This is the base of a two-finger robot gripper. Origin: on the wrist axis, midway across the hand; x is negative toward the fingers; mm.

It spans two side plates, 47.6 apart inside and 3.2 thick. Each has a slot at x = −34.3, 9.5 long, with nibs 3.1 apart that grip what is pushed in. Screws in a 47.6 spacer at x = −24.8, 6.4 across, pull the side plates together. The side plates end at x = −41.8.

Three pivot bushes turn in it, with journals 4.94 across and 3.5 long: at (−52, −10.5) for a gear and at (−68.3, ±4) for links. The mating gear sits on a micro servo's shaft at (−52, 10.5). The servo hangs below on 4-40 screws at (−52, −2.7) and (−52, 33.7). Its horn screws reach down into the plate's level, up to 7.6 from the shaft.

The gears need true centres. A pivot sees up to 50 N at stall. 1,000 a year.

The nibs grip at 3.1 mm and the journals allow 3.5 mm, so 3.2 mm sheet suits both. Polycarbonate bears the press fit. The outline is laser-cut, but a laser hole is too rough and tapered for a bearing, so the three pivot holes are reamed to 5 mm. The two servo holes are reamed to 2.9 mm in the same jig, close on their 2.84 mm screws, and so set the gears' centres without adjustment. A pivot's 50 N is 50 / (4.94 × 3.2) = 3.2 MPa.

A strip 11.7 mm wide crosses the hand and ends in tabs for the slots. Its shoulders are 47.8 mm apart, 0.2 mm more than the spacer, so the spacer's screws clamp the side plates hard against them.

In front, the plate narrows to a nose round the link pivots. A lobe reaches out to the outer servo screw, passing ahead of the side plate's end. A 16 mm opening round the shaft clears the horn screws' tips.

The part in FreeCAD (millimetres):

```python
"""Gripper plate. z = 0 is its underside, 1.6 mm below the wrist axis."""

import FreeCAD as App
import Part
from FreeCAD import Vector

SHEET = 3.2  # 1/8 inch polycarbonate
MICRO_MID = 5
MICRO_PITCH = 36.4
MICRO_SEAT = 2.9  # reamed with the pivots' holes, so that the servo's screws set the gears' centres
MICRO_HOLES = [MICRO_MID - MICRO_PITCH / 2, MICRO_MID + MICRO_PITCH / 2]
MICRO_HORN_R = 6.5
ARM_GAP = 47.6
TAB_X = -34.3
TAB_L = 9.3
SHOULDER_GRIP = 0.2  # the gripper plate's shoulders stand this much wider than the spacer is long
STRIP_X = (-40, -28.3)
MODULE = 1.5
TEETH = 14
GEAR_X, GEAR_Y = -52, MODULE * TEETH / 2
IDLER_X, IDLER_Y = -68.3, 4
BUSH_HOLE = 5


def corner_edges(shape, x, y):
    middle = Vector(x, y, SHEET / 2)
    return [e for e in shape.Edges if e.CenterOfMass.distanceToPoint(middle) < 0.01]


def hole(x, y, radius):
    return Part.makeCylinder(radius, SHEET + 2, Vector(x, y, -1))


half, front, rear = (ARM_GAP + SHOULDER_GRIP) / 2, *STRIP_X  # the spacer's screws draw the side plates against its shoulders
nose, edge, lobe = IDLER_X - BUSH_HOLE + 0.4, GEAR_Y + BUSH_HOLE - 0.4, GEAR_Y + MICRO_HOLES[1] + 3.8
blends = {(GEAR_X + 3.4, lobe): 3, (GEAR_X - 2.4, lobe): 3, (GEAR_X - 10.5, 2 * GEAR_Y): 8, (GEAR_X - 11.5, 9): 2, (nose, 8.6): 4, (nose, -8.6): 4,
          (GEAR_X - 11.5, -9): 2, (GEAR_X - 4, -edge): 5, (front, -edge): 1}

points = [(front, -half), (rear, -half), (rear, half), (GEAR_X + 7.5, half), *blends]
outline = Part.makePolygon([Vector(x, y, 0) for x, y in points + points[:1]])
plate = Part.Face(outline).extrude(Vector(0, 0, SHEET))
for (x, y), radius in blends.items():
    plate = plate.makeFillet(radius, corner_edges(plate, x, y))

tab_w = ARM_GAP + 2 * SHEET
plate = plate.fuse(Part.makeBox(TAB_L, tab_w, SHEET, Vector(TAB_X - TAB_L / 2, -tab_w / 2, 0))).removeSplitter()

holes = [hole(x, y, BUSH_HOLE / 2) for x, y in [(IDLER_X, IDLER_Y), (IDLER_X, -IDLER_Y), (GEAR_X, -GEAR_Y)]]
holes.append(hole(GEAR_X, GEAR_Y, MICRO_HORN_R + 1.5))  # clears the horn's hub and its screws' tips
holes += [hole(GEAR_X, GEAR_Y + y, MICRO_SEAT / 2) for y in MICRO_HOLES]

result = plate.cut(holes)
Part.show(result)
```
